Each track pod of a toy crawler has one driving wheel for its rubber belt. The pod's frame also hangs on it. 400,000 a year.

Datum: the belt's middle plane and the hub's axis; z outboard, in mm.

- Axle: 7.0 mm hexagon from z −14.5 to −8.5, with a central pilot for a 2.3 mm tapping screw. A hub cap's 8.2 mm spigot enters from outside, and the screw clamps it down to z −7.
- Belt: inner face at radius 18.5, with lugs 6 wide, 3.2 high and 7.6 apart, and a groove between each two. 17 lugs go to a turn.
- Frame brackets: bores 11.9 across, from |z| 10.6 to 14.3, free to turn.
- A frame plate in the same plane leaves a radius of 20.3. Below, two rollers stand 7.2 apart, and their rims reach to 19.6 from the axis.
- Torque up to 83 N mm; weight up to 6.5 N.
- Dust and grit, little grease.

Three jobs meet here: driving the belt, gripping the axle and being the pod's pivot. Acetal does all three, since it slides on the brackets with little grease and is stiff enough for the teeth.

The belt's lugs lie on a root of 15.3 mm radius, and 17 teeth stand between them. Their tips reach 19.8 mm, which is 1.3 mm past the belt's inner face. There they enter its grooves and push the rows themselves. The frame plate leaves 0.5 mm beyond them. The tips also pass between the two lower rollers, so the teeth are 5.2 mm wide and keep 1 mm each side.

The hub carries an 11.6 mm journal at each end. Shoulders at 10.3 mm from the middle keep the brackets apart. Inboard, a socket 7.2 mm over its flats takes the whole hexagon. A 1.5 mm floor closes it, and the screw clamps the cap's spigot against that floor.

The disc is recessed from both sides to a 1.8 mm web, which keeps the walls even.

The part in build123d (millimetres):

```python
"""Sprocket."""

from math import cos, radians, sin, sqrt, tan
from build123d import *

WALL = 1.5
DRAFT = 1
FINE = 0.6
PLAY = 0.2
CLEAR = 2.6
LUG_H = 3.2
SPROCKET_R, SPROCKET_TIP, SPROCKET_TEETH, SPROCKET_W = 18.5, 19.8, 17, 5.2  # the belt's inner face, and the teeth's tips, which reach into its grooves and drive the rows
SPROCKET_ROOT = SPROCKET_R - LUG_H  # the lugs lie on it
SPROCKET_FLANK = [(SPROCKET_ROOT, 5.7), (16.5, 3.3), (SPROCKET_TIP, 2.6)]  # radius and half angle of a tooth, clear of the lugs as they enter
SPROCKET_HUB, SPROCKET_END, SPROCKET_BORE, SPROCKET_SHOULDER = 11.6, 14.5, 8.4, 10.3
HEX = 7
HEX_DEPTH = 6
CAP_GAP = 0.5


def polar(r, angle, centre=(0, 0)):
    return centre[0] + r * cos(radians(angle)), centre[1] + r * sin(radians(angle))


CUT = Mode.SUBTRACT


def outline(points, radius=0):
    """A polygon through (u, v) or (u, v, corner radius)."""
    with BuildSketch(mode=Mode.PRIVATE) as sketch:
        Polygon(*[p[:2] for p in points], align=None)
        radii = [p[2] if len(p) > 2 else radius for p in points]
        for r in set(radii) - {0}:
            corners = [Vector(p[:2]) for p, q in zip(points, radii) if q == r]
            fillet([v for v in sketch.vertices() if any((Vector(v) - c).length < 1e-5 for c in corners)], r)
    return sketch.face()


def hexagon(flats):
    return [polar(flats / sqrt(3), 60 * k) for k in range(6)]


def slab(shape, z0, z1, radius=0, draft=DRAFT, edge=0, on=Plane.XY, mode=Mode.ADD):
    """Extrudes an outline from z0 to z1. It narrows on the way by the draft, and its far edge may be rounded."""
    face = shape if isinstance(shape, Face) else outline(shape, radius)
    way = Vector(0, 0, z1 - z0)
    solid = Solid.extrude(face.translate((0, 0, z0)), way)
    if draft:
        solid = solid.draft([f for f in solid.faces() if abs(f.normal_at().Z) < 0.5], Plane((0, 0, z0), z_dir=way), draft)
    if edge:
        solid = solid.fillet(edge, solid.faces().sort_by(Axis((0, 0, 0), way))[-1].edges())
    add(on.location * solid, mode=mode)


def turned(profile, on=Plane.XY, arc=360, radius=0, mode=Mode.ADD):
    """Revolves a profile of (r, height)."""
    add(on.location * Solid.revolve(Plane.XZ.location * outline(profile, radius), arc, Axis.Z), mode=mode)


def post(d, z0, z1, at=((0, 0),), draft=FINE, lead=0, on=Plane.XY, mode=Mode.ADD):
    """Round bosses or bores, d across at z0, that narrow toward z1 and may end in a lead-in."""
    tip = d / 2 - abs(z1 - z0) * tan(radians(draft))
    end = [(tip, z1 - lead * (1 if z1 > z0 else -1)), (tip - lead, z1)] if lead else [(tip, z1)]
    with Locations(*[on.from_local_coords(p) - on.origin for p in at]):
        turned([(0, z0), (d / 2, z0), *end, (0, z1)], on, mode=mode)


def hole(d, z0, z1, at=((0, 0),), draft=0, on=Plane.XY):
    post(d, z0, z1, at, draft, on=on, mode=CUT)


def mouth(d, z, way, on=Plane.XY, lead=0.4):
    """The lead-in of a bore that starts at z and runs along way."""
    turned([(0, z), (d / 2 + lead, z), (d / 2 - lead, z + 2 * lead * way), (0, z + 2 * lead * way)], on, mode=CUT)


step, hub, floor = 360 / SPROCKET_TEETH, SPROCKET_HUB / 2, HEX_DEPTH - SPROCKET_END
teeth = [polar(r, 90 + (k + 0.5) * step + way * turn) for k in range(SPROCKET_TEETH) for way in (-1, 1) for r, turn in SPROCKET_FLANK[::-way]]
with BuildPart() as sprocket:
    slab(teeth, -SPROCKET_W / 2, SPROCKET_W / 2, draft=0)
    for way, end in ((-1, SPROCKET_END), (1, SPROCKET_END - CAP_GAP)):
        hole(2 * (SPROCKET_ROOT - WALL), way * SPROCKET_W / 2, way * 0.9, draft=3)
        turned([(0, 0), (hub + 0.9, 0), (hub + 0.7, way * SPROCKET_SHOULDER), (hub, way * SPROCKET_SHOULDER), (hub - 0.04, way * (end - 0.4)), (hub - 0.4, way * end), (0, way * end)])
    slab(hexagon(HEX + PLAY), -SPROCKET_END, floor, draft=FINE, mode=CUT)
    mouth(HEX + 0.4, -SPROCKET_END, 1)
    hole(SPROCKET_BORE, SPROCKET_END, floor + WALL, draft=FINE)
    hole(CLEAR, floor, floor + WALL)

result = sprocket.part
```
